Ninety a year are needed of a part that hangs under the end of a gripper's top plate and holds a guide, on which half a jaw unit rides. Measured down from the plate's underside, the guide reaches from 140 to 185 mm, is 200 mm wide, and takes three M12 countersunk screws 60 mm apart at 160 mm; the plate's end is 160 mm wide here, centred on the guide, and has a rebate along it, 20 mm wide and 1.5 mm deep, with three M8 × 25 screws from above, 60 mm apart in the rebate's middle, which reach 15.5 mm below its floor. The guide loads the part with 460 N downward, 35 mm inward of the rebate's middle, and 940 N sideways along the plate's end.

The rebate sets a thickness of 20 mm, so the cover is milled from flat bar of 6061. It is 160 mm wide and 181.5 mm high.

Three M8 threads in the top edge are 18 mm deep for the 15.5 mm of screw. The guide sits in a 1.5 mm deep rebate across the inner face, whose edge squares it. Three 24 mm countersinks set the M12 heads flush with the outer face.

Between the two screw rows the plate is thicker than it needs to be. A pocket of 140 × 108 mm, 16 mm deep, is milled from the inside. It leaves a 4 mm floor and a 10 mm rib along each side. The centroid of this section lies 5 mm outward of the rebate's middle, so the offset load bends it with 460 × 40 = 18 N m. Its modulus is about 1980 mm³, so the stress is 9 MPa. The sideways load bends the cover in its own plane, where it is much stiffer. As it acts inward of that plane it also twists the cover, and a proof load must show how far.

The model, in CadQuery:

```python
"""End cover. Its lower edge lies on y = 0, its outer face on z = 0, and y points up.

TOP_H, COVER_LOW, GUIDE_TOP and the TONGUE heights count up from a level 230 mm below the top plate's underside.
"""

import cadquery as cq

LEAD = 0.5  # half the chamfer round the outer face
SEAT = 1.5  # depth of the rebates that line up cover and guide
TOP_H = 230
WINDOW_R = 12
COVER_W = 160
COVER_LOW = 50
COVER_T = 20
COVER_PITCH = 60
COVER_HEIGHT = TOP_H + SEAT - COVER_LOW
COVER_POCKET, COVER_POCKET_UP, COVER_FLOOR = (140, 108), 101, 4
GUIDE_TOP = 90
TONGUE_LOW = 60
TONGUE_TOP = 80
TONGUE_MID = (TONGUE_LOW + TONGUE_TOP) / 2
PITCH = {4: 0.7, 5: 0.8, 6: 1, 8: 1.25, 10: 1.5, 12: 1.75}
CORE = {4: 3.3, 5: 4.2, 6: 5, 8: 6.8, 10: 8.5, 12: 10.2, 16: 14.5}
M8_DEPTH = 18  # blind threads in aluminium
CLEAR = {4: 4.5, 5: 5.5, 6: 6.6, 8: 9, 10: 11, 12: 13.5}
SINK_D = 24


def row(pitch, count):
    return [(k - (count - 1) / 2) * pitch for k in range(count)]


COVER_ROW, COVER_SCREW_UP = row(COVER_PITCH, 3), TONGUE_MID - COVER_LOW


def make_end_cover():
    pocket = (
        cq.Workplane("XY", origin=(0, COVER_POCKET_UP, -COVER_T))
        .rect(*COVER_POCKET)
        .extrude(COVER_T - COVER_FLOOR)
        .edges("|Z")
        .fillet(WINDOW_R)
    )
    # rebate for the guide
    rebate = cq.Workplane("XY", origin=(0, 0, -COVER_T)).box(
        COVER_W, GUIDE_TOP - COVER_LOW, SEAT, centered=(True, False, False)
    )
    cover = (
        cq.Workplane("XY", origin=(0, 0, -COVER_T))
        .box(COVER_W, COVER_HEIGHT, COVER_T, centered=(True, False, False))
        .faces(">Z")
        .chamfer(2 * LEAD)
        .cut(pocket)
        .cut(rebate)
        .faces(">Z")
        .workplane(origin=(0, 0, 0))
        .pushPoints([(x, COVER_SCREW_UP) for x in COVER_ROW])
        .cskHole(CLEAR[12], SINK_D, 90)
    )
    # blind threads, drilled three pitches deeper
    for d, depth in ((8, M8_DEPTH), (CORE[8], M8_DEPTH + 3 * PITCH[8])):
        cover = (
            cover.faces(">Y")
            .workplane(origin=(0, COVER_HEIGHT, -COVER_T / 2))
            .pushPoints([(x, 0) for x in COVER_ROW])
            .hole(d, depth)
        )
    return cover


result = make_end_cover()
```
